This is the oil reservoir of a foot-pumped cylinder, and it surrounds the cylinder's barrel.
- The barrel is 60 mm outside and runs along the axis.
- At each end is a round register of 82.5 mm, 13 mm long at the lower end and 14 mm at the upper. Each has an O-ring of 3.5 mm cord in a groove with a 77.5 mm root.
- The shoulders behind the registers are 242 mm apart when the upper one is screwed down on the tank.
- It must hold 0.45 litre with some air above; the ram draws 0.35 litre of it.
- The oil is at air pressure.
- A filler boss with a 14.8 mm spigot is welded on top, 195 mm from the lower shoulder.
- The unit lies at 27 degrees or steeper, in a workshop. 2,000 a year.

A plain length of tube, clamped between the two shoulders, needs no end caps and no long welds. I take 88.9 x 4 mm tube in S355, sawn and faced to 242 mm. Between its 80.9 mm bore and the barrel there are 2313 mm², and 215 mm of free length holds 0.50 litre. That takes the oil and leaves some air.

Raw tube is not round enough to seal on. Both ends are bored to 83 mm for 16 mm, which squeezes the O-rings by about a fifth and leaves nearly 3 mm of wall. A taper opening to 85 mm leads each ring in without cutting it.

The 15 mm hole for the filler boss is drilled through the upper side only, near the high end, and the boss is welded on before the outside is painted.

The part in CadQuery (millimetres):

```python
"""Tank. Drawn upright, with the lower shoulder at z = 0; the side that lies uppermost in use faces -X."""

import cadquery as cq

LEAD_IN = 3
TANK_D, TANK_WALL, TANK_L, TANK_SEAT, TANK_SEAT_L = 88.9, 4, 242, 83, 16  # filled with 0.45 l of ISO VG 32; the ram takes 0.35
FILLER_AT = 195
BOSS_HOLE = 15

tank = (
    cq.Workplane("XZ")
    .polyline([
        (TANK_D / 2, 0),
        (TANK_D / 2, TANK_L),
        # seats and lead-ins for the tank seals
        (TANK_SEAT / 2 + 1, TANK_L),
        (TANK_SEAT / 2, TANK_L - LEAD_IN),
        (TANK_SEAT / 2, TANK_L - TANK_SEAT_L),
        (TANK_D / 2 - TANK_WALL, TANK_L - TANK_SEAT_L),
        (TANK_D / 2 - TANK_WALL, TANK_SEAT_L),
        (TANK_SEAT / 2, TANK_SEAT_L),
        (TANK_SEAT / 2, LEAD_IN),
        (TANK_SEAT / 2 + 1, 0),
    ])
    .close()
    .revolve(360, (0, 0, 0), (0, 1, 0))
)
filler = cq.Workplane("YZ", origin=(0, 0, FILLER_AT)).circle(BOSS_HOLE / 2).extrude(-TANK_D / 2)

result = tank.cut(filler)
```
